Four of these carry the trolley of a toy crane along two rails, 80,000 a year. The datum is the rail's top edge, in the middle of a 7 mm gap between the trolley's wall and a retaining ring. The fixed 4 mm steel axle lies 5.5 mm above it. The rail fills 1 mm on the ring's side of the middle, and at mid-bridge a splice fills 1 mm on the wall's side. Rivet heads of 3.6 mm radius, centred 5 mm below the datum, stand outside the splice. At the bridge's ends a round lug of 5 mm radius, also centred 5 mm down and lying 1 to 2 mm to the ring's side, must stop the wheel. Spacers on the trolley, just under the rails, let it lift by only about 0.3 mm. Load is about 1.2 N a wheel, running dry.

The axle's height fixes the groove's root at 11 mm across. Rail and splice together are 2 mm wide, so the root is 2.5 mm; after its 0.3 mm fillets about 2.1 mm stays flat.

The flanges are 13.6 mm across and reach 1.3 mm below the rail's top. The rivet heads begin 1.4 mm below it, so a larger wheel would strike them. The groove's mouth is 3.6 mm wide, which brings the inner flange 0.2 mm over the lug's edge: enough for the rim to meet it. A push of about 0.6 N a wheel would roll it up the lug, but to pass over it must lift by 1.3 mm. The spacers under the rails don't allow that, so it stops.

Acetal runs dry on steel, with a 4.2 mm bore. The wheel is 6.6 mm wide and has 0.2 mm of play at each side. It is injection moulded, with two slides for the groove. The rims are rounded to 0.7 mm.

CAD program (build123d, mm):

```python
"""Track wheel. The groove's root takes rail and splice strip side by side.

The origin is the wheel's middle, 5.5 above the brief's datum, and Z runs along the axle."""

from build123d import *

RUNNING_BORE = 4.2
WHEEL_D, WHEEL_W, WHEEL_MOUTH, WHEEL_RIM_R = 13.6, 6.6, 3.6, 0.7  # the outer flange passes over the splice's rivets; the inner one meets the bracket's lug with its rim
WHEEL_ROOT_D, WHEEL_ROOT_W = 11, 2.5  # the groove's root
LEAD_IN = 0.3

with BuildPart() as wheel:
    with BuildSketch(Plane.XZ) as section:
        half = [(RUNNING_BORE / 2, WHEEL_W / 2), (WHEEL_D / 2, WHEEL_W / 2), (WHEEL_D / 2, WHEEL_MOUTH / 2), (WHEEL_ROOT_D / 2, WHEEL_ROOT_W / 2)]
        Polygon(*[(r, -z) for r, z in half], *half[::-1], align=None)
        fillet(section.vertices().group_by(Axis.X)[1], 0.3)
        fillet(section.vertices().group_by(Axis.X)[-1], WHEEL_RIM_R)
        chamfer(section.vertices().group_by(Axis.X)[0], LEAD_IN)
    revolve(axis=Axis.Z)

result = wheel.part
```
